On a wrist-driven prosthetic hand, five 0.8 mm cords run forward along a forearm cuff and must turn about 50° down toward the hand; this part carries them round that turn. Taking the wrist axis as datum, with x forward and z up, the cords arrive level at z = 32.9 mm from a comb that ends at x = -3.5 and is 22 mm wide. They cross the part at y = 0, ±2.9 and ±5.7 mm. The nylon cuff offers two 2.1 mm blind holes along x, at y = ±12.5 and z = 31.5, from x = -12 to -4, and below them two ledges at z = 30.5 that run on to x = -0.5. In a hard grip the cords pull 280 N together. They don't run over the part, but their pull comes and goes with every grip, in sweat and rain, and 300 are needed a year.

The cords need a smooth round edge ahead of the comb, held from behind. One bent wire gives both: a bail of 3 mm hard 301 stainless, with two legs 25 mm apart and a front bar at x = 4.5 mm. No tool beyond a bending former is needed.

The legs fill the 8 mm holes, and the start of each bend rests on its ledge, so the nylon supports the wire close to the load. The 7.5 mm bends leave 10 mm of straight bar. The outer cords lie 0.7 mm into the bends, where the wire has fallen back by only 0.04 mm.

Turning 280 N through 50° loads the wire with 2 x 280 x sin 25° = 237 N. If the five cords pulled equally and the legs gave the bar no restraint, that would be about 400 MPa at its middle. Soft stainless would bend for good, hence spring wire. Tumbling smooths it for the cords.

Wire of 2 mm, which would fit the cuff's holes, is too thin to last. Hard 301 of that size breaks at about 1,700 MPa, and bending that comes and goes with every grip should stay below half of that, about 850 MPa, and lower still in sweat. The legs can turn in their round holes and so relieve the bar little: at some 1,400 MPa it would crack under repeated hard grips. Wire of 3 mm breaks at a little less, about 1,600 MPa, but is loaded to only a quarter of that.

The thicker wire asks a change of the cuff's designer. To keep the cords at z = 32.9 mm, it is centred at z = 31. The cuff needs 3.1 mm holes at that height, in bosses 1 mm wider, ledges at z = 29.5 and a comb 21 mm wide, which leaves 0.5 mm beside each leg.

CAD program (CadQuery, mm):

```python
"""Cord guard. x and y are measured from the wrist axis; z = 0 is the wire's centre plane, 31 mm above that axis."""

import cadquery as cq

GUARD_D = 3  # 2 mm wire would crack under repeated hard grips
GUARD_Y = 12.5
GUARD_FRONT = 4.5
GUARD_BACK = -12
GUARD_R = 7.5

path = (
    cq.Workplane("XY")
    .moveTo(GUARD_BACK, -GUARD_Y)
    .lineTo(GUARD_FRONT - GUARD_R, -GUARD_Y)
    .tangentArcPoint((GUARD_FRONT, -GUARD_Y + GUARD_R), relative=False)
    .lineTo(GUARD_FRONT, GUARD_Y - GUARD_R)
    .tangentArcPoint((GUARD_FRONT - GUARD_R, GUARD_Y), relative=False)
    .lineTo(GUARD_BACK, GUARD_Y)
)

result = (
    cq.Workplane("YZ", origin=(GUARD_BACK, -GUARD_Y, 0))
    .circle(GUARD_D / 2)
    .sweep(path)
)
```
